- Keeps the inner rings of two wheel bearings apart on a fixed axle, so that the end screws can be tightened without loading the balls.
- Axle: 20 mm.
- Bearings: 6004, 20 × 42 × 12. Their inner rings are about 27 mm outside.
- Datum: the wheel hub's left face. The bearings fill 0 to 12 mm and 48 to 60 mm.
- Around it turns the wheel hub, with a 36 mm bore.
- Clamping force: at most 15 kN from the M10 end screws.
- Closed in behind bearing seals.
- Two per robot, 24 a year.

The length is the one size that matters: 60 − 2 × 12 = 36 mm, with both ends faced square so the rings don't tilt. Turning from 6061-T6 tube gives that directly.

The bore is 20.2 mm, so it slides over the axle without taking part in the fit. Outside I choose 26 mm, just under the inner ring, so that the spacer presses on the ring alone and never touches the seal. It also leaves 5 mm to the turning hub.

Chamfers of 0.3 mm at each edge leave a contact ring of 20.8 to 25.4 mm, or 167 mm². Even if the spacer took the whole 15 kN, that is 90 MPa, well within 6061-T6, so steel would only add weight.

The model, in CadQuery:

```python
"""Hub spacer, along z. Its left end is z = 0, which lies 12 mm in from the wheel hub's left face."""

import cadquery as cq

REAR_HUB_L = 60
REAR_BEARING = (20, 42, 12)  # 6004
SPACER_D = 26

outside, bore, length = SPACER_D, REAR_BEARING[0] + 0.2, REAR_HUB_L - 2 * REAR_BEARING[2]
SPACER_LEAD = 0.3

tube = (
    cq.Workplane("XY")
    .circle(outside / 2)
    .circle(bore / 2)
    .extrude(length)
    .faces("|Z")
    .edges()
    .chamfer(SPACER_LEAD)
)

result = tube
```
